Two depth cameras and one small docking camera look out through a leaning plate at a robot's front, and this piece holds all three in fixed aim without touching that plate. Measured from the plate's front face and up the plate from its foot, each depth camera (90 x 25 x 25 mm, 72 g, 3.5 W) has the centre of its face 53.5 mm up, 40.5 mm to one side and 6 mm proud, turned outward by 30°, with two M3 threads 45 mm apart in its back; the docking camera, 33 g with an M16 barrel and nut, sits on the centre line 104 mm up. The carrier behind is an edge 9.5 mm wide, 8.8 mm behind the datum, with M4 threads 22 and 76 mm up, the plate is 1.9 mm thick, and 300 are built a year. The depth cameras stand in upright slots of the plate, 32 mm wide and 96 mm long, centred 53.5 mm up and 36.5 mm to each side, and the docking camera in a 26 mm hole.

All three cameras need one common reference, so I make one sheet with two bends. A flat middle, about 26 mm wide, sits on the carrier, and a wing on each side folds back by 30° to lie against a depth camera's back. The bends set the aim, and no shims or adjusters are needed.

Aluminium 5052-H32 of 1.9 mm folds easily and leads each depth camera's 3.5 W away. The bracket stays 5 mm behind the back of the front plate, but a dent reaches the depth cameras sooner. At the plate's back, the inner edge of each slot is 1.0 mm from the camera's slanting flank, so the plate can go straight back by only 1.0 / tan 30° = 1.7 mm before it pushes a camera. After a deeper dent, the cameras' aim must be checked.

The folded part is 74 mm high, from 12 to 86 mm up, and reaches 10 mm past the outermost screws. Above it the middle runs on as a tongue with a round end and a 16.3 mm hole, where the docking camera is clamped by its nut. The depth cameras hang on M3 screws through 3.4 mm holes.

The model, in build123d:

```python
"""Camera bracket."""

import math
from build123d import *

SKIN = 1.9
CLEAR = {3: 3.4, 4: 4.5, 5: 5.5, 6: 6.6, 8: 9, 10: 11, 16: 17}  # ISO 273 clearance holes
CAMERA_W = 25
CAMERA_X = 40.5
CAMERA_UP = 53.5
CAMERA_PROUD = 6
CAMERA_YAW = 30
CAMERA_SCREWS = 45
LENS_UP = 104
CAMERA_MOUNTS = (22, 76)
CAMERA_GAP = 5
CUT = Mode.SUBTRACT
SIDES = (1, -1)  # left, right


def rod(d, z0, z1, mode=Mode.ADD):
    with Locations((0, 0, (z0 + z1) / 2)):
        Cylinder(d / 2, abs(z1 - z0), mode=mode)


def patch(x0, x1, y0, y1, radius=0, mode=Mode.ADD):
    with Locations(((x0 + x1) / 2, (y0 + y1) / 2)):
        if radius:
            RectangleRounded(abs(x1 - x0), abs(y1 - y0), radius, mode=mode)
        else:
            Rectangle(abs(x1 - x0), abs(y1 - y0), mode=mode)


def outline(*corners, mode=Mode.ADD):
    """A polygon in the sketch, whichever way round its corners run."""
    area = sum(a[0] * b[1] - b[0] * a[1] for a, b in zip(corners, corners[1:] + corners[:1]))
    Polygon(*(corners if area > 0 else corners[::-1]), align=None, mode=mode)


def bent(corners, thickness, radius):
    """Section of folded sheet: the corners follow one face, the metal lies to their left, and radius is inside the bends."""
    near = [Vector(*c) for c in corners]
    ways = [(b - a).normalized() for a, b in zip(near, near[1:])]
    lefts = [Vector(-w.Y, w.X) for w in ways]
    far = [p + (a + b) * (thickness / (1 + a.dot(b))) for p, a, b in zip(near, lefts[:1] + lefts, lefts + lefts[-1:])]
    outside = [a.cross(b).Z > 0 for a, b in zip(ways, ways[1:])]
    with BuildSketch() as section:
        outline(*[(p.X, p.Y) for p in near + far[::-1]])
        for points, this_side in ((near, True), (far, False)):
            for point, out in zip(points[1:-1], outside):
                fillet(section.vertices().sort_by_distance(point)[0], radius + thickness * (out == this_side))
    return section.sketch


def pair(centre, dx=0, dy=0):
    return [(centre[0] + s * dx / 2, centre[1] + s * dy / 2) for s in SIDES]


CAMERAS = [Pos(s * CAMERA_X, CAMERA_UP, CAMERA_PROUD) * Rot(0, s * CAMERA_YAW, 0) for s in SIDES]

yaw, front = math.radians(CAMERA_YAW), -SKIN - CAMERA_GAP
back_x, back_z = CAMERA_X - CAMERA_W * math.sin(yaw), CAMERA_PROUD - CAMERA_W * math.cos(yaw)
knee = back_x - (front - back_z) / math.tan(yaw)
tip = back_x + CAMERA_W / 2 * math.cos(yaw), back_z - CAMERA_W / 2 * math.sin(yaw)
top = CAMERA_UP + CAMERA_SCREWS / 2 + 10
with BuildPart() as bracket:
    with BuildSketch(Plane.XZ.offset(-top)):
        add(bent([tip, (knee, front), (-knee, front), (-tip[0], tip[1])], SKIN, SKIN))
    extrude(amount=top - CAMERA_MOUNTS[0] + 10)
    with BuildSketch(Plane.XY.offset(front)):
        patch(1.5 - knee, knee - 1.5, top, LENS_UP)
        with Locations((0, LENS_UP)):
            Circle(13)
    extrude(amount=-SKIN)
    for d, y in ((16.3, LENS_UP), *[(CLEAR[4], y) for y in CAMERA_MOUNTS]):
        with Locations((0, y)):
            rod(d, front - SKIN, front, CUT)
    with Locations(*[place * Pos(*p) for place in CAMERAS for p in pair((0, 0), dy=CAMERA_SCREWS)]):
        rod(CLEAR[3], -CAMERA_W - SKIN - 1, -CAMERA_W + 1, CUT)

result = bracket.part
```
